This lower half of a toy drone's motor housing carries the rotor's lift of 2.9 N and a peak torque of 0.06 N m into the arm; 200,000 a year, for dry outdoor use. From the rotor axis at the height of the arm's centre line, x outward, the drive stands on three round feet 4.2 mm across at (8.2, ±8.4) and (-29.6, 0), z -5.6, its motor, 20.1 × 15.4 mm at x -15, hangs down to z -18.5 with its terminals, and a lamp board of 9 × 13 × 1 mm lies at x 1, z -17.4, shining down at (1.5, 1.5) and fixed at (0.5, -3.6). An 18 mm arm tube ends at x -40 with vertical screw holes at x -54 and -44; an insert in it takes these screws, lets the leads of motor and lamp past, and stands 0.7 mm out of the tube's end with two flat wings at z 0, 17.8 mm across both and 1.3 mm thick. The upper half closes the shell at z 0, guard screws pass up at 17.2 mm radius, ±35° from x, and about 6 W of heat must leave in hover.

The motor hangs much lower than the arm, so the shell is a shallow skin with an oval cup under it, down to z -23. Both are 1.2 mm ABS, injection moulded.

Each foot stands on a floor 1.4 mm thick and is centred by a rim 0.6 mm high. Its screw comes from below through a 4.2 mm well. The wells cut through the cup's side as open flutes, so the mould forms them in its own direction and the screwdriver goes in straight.

The lift acts 40 mm from the tube's end, which makes 0.12 N m. The neck takes it over an 18 mm seat, and a rib runs from the inner foot to the neck.

Cooling air enters through holes in the cup's floor and three slanted slots on each side. The slots cost two slides, but they open right beside the can.

The lamp board has one screw post and a small fork that keeps it square, with a 4 mm hole under the lamp. Two tongues on the rim centre the upper half.

The model, in FreeCAD:

```python
"""Lower pod shell."""

import math
import FreeCAD as App
import Part
from FreeCAD import Vector

WALL, POD_WALL = 1.4, 1.2
DRAFT = 1
PILOT, CLEAR, HEAD_ROOM, BOSS = 1.6, 2.2, 4.4, 4.2  # for 2 mm thread-forming screws
TUBE_D = 18
TUBE_SEAT = 18.1
TUBE_IN = 18
WING_HALF = 8.9
WING_T = 1.3
SLEEVE_SCREWS = (4, 14)  # from the mouth of a sleeve, and from the end of a tube
SLEEVE_R, BEAD_R, BEAD_W, PAD_W, PAD_TOP = 11, 11.9, 1.5, 4.8, 12.3
NECK_X = -58
POD_ROWS = [
    (NECK_X, 11, 11, 0.55, 11, 0.55), (-51, 11, 11, 0.55, 11, 0.55), (-44, 11, 11, 0.55, 11, 0.55), (-37, 11.5, 12.5, 0.55, 11, 0.58),
    (-30, 13.5, 16.5, 0.56, 10.8, 0.66), (-23, 17, 22, 0.6, 10.4, 0.75), (-16, 20.5, 26, 0.67, 10, 0.82), (-8, 22.4, 27.6, 0.74, 10, 0.85),
    (0, 22.8, 27.6, 0.76, 10, 0.85), (7, 21.8, 27.6, 0.73, 10, 0.85), (13, 19, 25.5, 0.68, 10, 0.82), (18, 14.2, 19.5, 0.62, 9, 0.76),
    (21, 8.6, 12, 0.58, 6.6, 0.66), (22.2, 4, 5.6, 0.55, 3.4, 0.6),
]
CUP_TOP, CUP_FLOOR = (-5, -33.5, 13, 13), (-23, -22.8, 9, 9.5)  # z, inner end, outer end, half width
VENT_X, VENT_W, VENT_Z = (-13.5, -7, -0.5), 3.4, (-19.5, -12.5)
GUARD_SCREW_R, GUARD_SCREW_ANGLE = 17.2, 35
CARRIER_FEET, CARRIER_FOOT_Z, FOOT_PILOT = [(8.2, 8.4), (8.2, -8.4), (-29.6, 0)], -5.6, 0.6  # over the three flutes of the cup
MODULE = 0.4
PINION_TEETH = 11
GEAR_TEETH = 64
MOTOR_X = -MODULE * (PINION_TEETH + GEAR_TEETH) / 2
LAMP_X = 1
LAMP_L = 9
LAMP_T = 1
LAMP_Z = -17.4
LAMP_SCREW = (0.5, -3.6)
LAMP_LED = (1.5, 1.5)
X, Z, DOWN = Vector(1, 0, 0), Vector(0, 0, 1), Vector(0, 0, -1)


def polar(radius, angle):
    return radius * math.cos(math.radians(angle)), radius * math.sin(math.radians(angle))


def both_sides(half):
    """The outline of a symmetric piece from the corners of its +y half, in order of x."""
    return [(x, -y) for x, y in half] + half[::-1]


GUARD_SCREWS = [polar(GUARD_SCREW_R, way * GUARD_SCREW_ANGLE) for way in (1, -1)]


def lean(height, draft=DRAFT):
    return abs(height) * math.tan(math.radians(draft))


def peg(at, d, length, way=Z, draft=0.6):
    """A pin, boss or cored hole, d across where it starts; it narrows by the draft (a negative one widens)."""
    if draft:
        return Part.makeCone(d / 2, d / 2 - lean(length, draft), length, Vector(*at), way)
    return Part.makeCylinder(d / 2, length, Vector(*at), way)


def rod(at, d, length, way=Z):
    return peg(at, d, length, way, 0)


def pilot(at, depth, way=Z):
    """The cored hole for a 2 mm thread-forming screw."""
    return peg(at, PILOT + lean(depth, 0.6), depth, way)


def joined(runs, z):
    """A wire at height z from runs of two points (a line) or three (an arc)."""
    edges = []
    for run in runs:
        points = [Vector(x, y, z) for x, y in run]
        edges.append((Part.Arc(*points) if len(points) == 3 else Part.LineSegment(*points)).toShape())
    return Part.Wire(edges)


def rectangle(x0, x1, y0, y1, z, r=0.0):
    """A rectangular wire at height z; r rounds its corners."""
    if not r:
        return Part.makePolygon([Vector(x0, y0, z), Vector(x1, y0, z), Vector(x1, y1, z), Vector(x0, y1, z), Vector(x0, y0, z)])
    k = r * (1 - math.sqrt(0.5))
    return joined([
        [(x0 + r, y0), (x1 - r, y0)], [(x1 - r, y0), (x1 - k, y0 + k), (x1, y0 + r)],
        [(x1, y0 + r), (x1, y1 - r)], [(x1, y1 - r), (x1 - k, y1 - k), (x1 - r, y1)],
        [(x1 - r, y1), (x0 + r, y1)], [(x0 + r, y1), (x0 + k, y1 - k), (x0, y1 - r)],
        [(x0, y1 - r), (x0, y0 + r)], [(x0, y0 + r), (x0 + k, y0 + k), (x0 + r, y0)],
    ], z)


def block(x0, x1, y0, y1, z0, z1, draft=0.0, r=0.0):
    """A block of the given plan at z0, which narrows by the draft toward z1; r rounds its corners."""
    foot = rectangle(x0, x1, y0, y1, z0, r)
    if not draft:
        return Part.Face(foot).extrude(Vector(0, 0, z1 - z0))
    d = lean(z1 - z0, draft)
    return Part.makeLoft([foot, rectangle(x0 + d, x1 - d, y0 + d, y1 - d, z1, r - d if r else 0)], True, True)


def rib(a, b, thick, z0, z1, draft=0.6):
    """A rib from a to b in plan, thick at z0."""
    run = Vector(*b) - Vector(*a)
    bar = block(0, run.Length, -thick / 2, thick / 2, z0, z1, draft)
    return bar.rotated(Vector(), Z, math.degrees(math.atan2(run.y, run.x))).translated(Vector(*a))


def smoothed(rows):
    """Rows of numbers with their corners cut, so that a loft through them flows."""
    mix = lambda a, b, t: tuple(p + (q - p) * t for p, q in zip(a, b))
    return [rows[0], *(mix(a, b, t) for a, b in zip(rows, rows[1:]) for t in (0.25, 0.75)), rows[-1]]


def arch(x, half, high, full, slope=0.03, skirt=0.0):
    """A closed D section on its flat side. full: 0.55 is an ellipse, 0.85 nearly square. skirt carries it on below that side."""
    tuck = slope * full * abs(high)
    poles = [(half, 0), (half - tuck, high * full), (half * full, high), (-half * full, high), (tuck - half, high * full), (-half, 0)]
    crown = Part.BSplineCurve()
    crown.buildFromPolesMultsKnots([Vector(x, y, z) for y, z in poles], [4, 2, 4], [0, 1, 2], False, 3)
    foot, drop = half + slope * skirt, math.copysign(skirt, -high)
    base = [(-half, 0), (-foot, drop), (foot, drop), (half, 0)] if skirt else [(-half, 0), (half, 0)]
    return Part.Wire([crown.toShape(), *Part.makePolygon([Vector(x, y, z) for y, z in base]).Edges])


def wing_slot(x0, x1):
    return block(x0, x1, -WING_HALF - 0.1, WING_HALF + 0.1, -WING_T / 2 - 0.1, WING_T / 2 + 0.1)


def screw_pad(mouth, inward, side):
    """The raised pad that carries the two screws of a sleeve."""
    x0, x1 = sorted(mouth + inward * x for x in (SLEEVE_SCREWS[0] - PAD_W / 2 + 0.2, SLEEVE_SCREWS[1] + PAD_W / 2))
    return block(x0, x1, -PAD_W / 2 - 0.2, PAD_W / 2 + 0.2, side * (SLEEVE_R - 1.2), side * PAD_TOP, 4, PAD_W / 2)


def pod_body(side, inset=0.0):
    """The upper (1) or lower (-1) half of the pod's skin; with an inset, what lies that far inside it, from the tube's shoulder on."""
    rows = smoothed([(x, half, *(more[:2] if side > 0 else more[2:])) for x, half, *more in POD_ROWS])
    sections = []
    for before, (x, half, high, full), after in zip([rows[0], *rows], rows, [*rows[1:], rows[-1]]):
        wide, tall = ((after[k] - before[k]) / (after[0] - before[0]) for k in (1, 2))
        mean = (wide + tall) / 2
        shift = inset * mean / math.hypot(1, mean)
        slope = 0.03 + 0.005 * max(high - SLEEVE_R, 0)
        half, high = half + wide * shift - inset * math.hypot(1, wide), high + tall * shift - inset * math.hypot(1, tall)
        sections.append(arch(x + shift, half, side * high, full, slope, 1 if inset else 0))
    body = Part.makeLoft(sections, True, False, False, 8)
    if inset:
        return body.common(block(NECK_X + TUBE_IN + 1.2, 40, -40, 40, -2 * side, 40 * side, DRAFT))
    # close the flat side with a true plane
    faces = []
    for face in body.Faces:
        if abs(face.CenterOfMass.z) < 0.01:
            face = Part.makeFace(face.OuterWire, "Part::FaceMakerBullseye").Faces[0]
        faces.append(face)
    skin = Part.makeShell(faces)
    skin.sewShape()
    return Part.makeSolid(skin)


def pod_neck(side):
    """Bead, side ridges and screw pad of a neck."""
    corners = both_sides([(NECK_X + 0.5, BEAD_R - 0.2), (-39, BEAD_R + 0.2), (-31, 14), (-22, 16.6)])
    ridges = Part.Face(Part.makePolygon([Vector(x, y, -0.9) for x, y in corners + corners[:1]])).extrude(Z * 1.8)
    neck = rod((NECK_X - 0.2, 0, 0), 2 * BEAD_R, BEAD_W + 0.2, X).fuse([screw_pad(NECK_X, 1, side), ridges])
    return neck.common(block(NECK_X - 0.19, 0, -30, 30, 0, side * 14, 0.7))


def neck_bore():
    """The tube's seat, the way for the leads through its shoulder, the slot for the insert's wings, and the screw holes."""
    return [rod((NECK_X - 1, 0, 0), TUBE_SEAT, TUBE_IN + 1, X), rod((NECK_X, 0, 0), TUBE_D - 2.6, TUBE_IN + 3, X), wing_slot(NECK_X + TUBE_IN - 1, NECK_X + TUBE_IN + 3),
            *(rod((NECK_X + x, 0, -15), CLEAR, 30) for x in SLEEVE_SCREWS)]


def radial_pad(angle, width, z0, z1):
    """A screw boss that is tied to the pod's wall over its whole width."""
    return block(GUARD_SCREW_R - width / 2, 28, -width / 2, width / 2, z0, z1, -0.6, width / 2 - 0.1).rotated(Vector(), Z, angle)


def cup_body(inset=0.0):
    """The oval cup round the motor's lower end."""
    grow = 0.22 * inset - inset
    slots = []
    for z, x0, x1, half in (CUP_TOP, CUP_FLOOR):
        r = half + grow
        a, b = x0 + half, x1 - half
        slots.append(joined([[(a, -r), (b, -r)], [(b, -r), (b + r, 0), (b, r)], [(b, r), (a, r)], [(a, r), (a - r, 0), (a, -r)]], z + inset))
    cup = Part.makeLoft(slots, True, True)
    return cup.makeFillet(2 - inset, [e for e in cup.Edges if e.CenterOfMass.z < CUP_FLOOR[0] + inset + 0.1])


def cup_vents(way):
    """Three slanted slots in one side of the cup."""
    z0, z1 = VENT_Z

    def slot(x, y, g):
        corners = [(-VENT_W / 2 + 0.8 - g, z0 - g), (VENT_W / 2 + 0.8 + g, z0 - g), (VENT_W / 2 - 0.8 + g, z1 + g), (-VENT_W / 2 - 0.8 - g, z1 + g)]
        return Part.makePolygon([Vector(x + u, way * y, z) for u, z in corners + corners[:1]])

    return [Part.makeLoft([slot(x, 7.4, 0), slot(x, 28, 0.4)], True, True) for x in VENT_X]


def screw_wells():
    """The wells for the screws of guard and carrier; the latter run out as flutes in the cup."""
    return [*(peg((x, y, -WALL), HEAD_ROOM, 12, DOWN, -DRAFT) for x, y in GUARD_SCREWS), *(peg((x, y, CARRIER_FOOT_Z - WALL), HEAD_ROOM - 0.2, 17, DOWN, -0.6) for x, y in CARRIER_FEET)]


floor = CUP_FLOOR[0]
seats = [peg((x, y, CARRIER_FOOT_Z + FOOT_PILOT - 19), HEAD_ROOM + 2 + 2 * lean(19, 0.6), 19) for x, y in CARRIER_FEET]
bosses = [radial_pad(way * GUARD_SCREW_ANGLE, HEAD_ROOM + 2.2, 0, -12) for way in (1, -1)]
bosses += [rib((2, way * 18.6), (2, way * 24), 1.1, 0, -12, -0.6) for way in (1, -1)]
bosses += [rib(CARRIER_FEET[-1], (NECK_X + TUBE_IN + 1, 0), 1.1, -TUBE_D / 2 + 1, -12, -0.6)]

shell = pod_body(-1).fuse([pod_neck(-1), cup_body()]).removeSplitter()
hollow = pod_body(-1, POD_WALL).cut(bosses).fuse(cup_body(POD_WALL)).cut(seats)
shell = shell.cut(hollow).removeSplitter()

fittings = [rib((2, way * 18.6), (2, way * 21.1), 1.1, 0, 2.4, 4) for way in (1, -1)]  # tongues that centre the upper shell
fittings += [peg((*LAMP_SCREW, floor + 1), BOSS, LAMP_Z - floor - 1)]
fittings += [rib((x, 1.6), (x, 4.2), 1.1, floor + 1, LAMP_Z + LAMP_T) for x in (LAMP_X - LAMP_L / 2 - 0.6, LAMP_X + LAMP_L / 2 + 0.6)]  # a fork that keeps the lamp board square
shell = shell.fuse(fittings).removeSplitter()

shell = shell.cut([*neck_bore(), *cup_vents(1), *cup_vents(-1), *screw_wells()])
shell = shell.cut([rod((x, y, 1), CLEAR, 4, DOWN) for x, y in GUARD_SCREWS])
shell = shell.cut([hole for x, y in CARRIER_FEET for hole in (peg((x, y, CARRIER_FOOT_Z), BOSS + 0.15, 1, Z, -10), rod((x, y, CARRIER_FOOT_Z), CLEAR, 2, DOWN))])
shell = shell.cut(pilot((*LAMP_SCREW, LAMP_Z), 4.6, DOWN))
# air inlets and the lamp's opening
openings = [rod((x, y, floor), 4, WALL + 0.5) for x, y in ((MOTOR_X, 0), LAMP_LED)]
openings += [block(-7 - 3.4 / 2, -7 + 3.4 / 2, -5 / 2, 5 / 2, floor, floor + WALL + 0.5, r=0.6)]
shell = shell.cut(openings)

result = shell.removeSplitter()
Part.show(result)
```
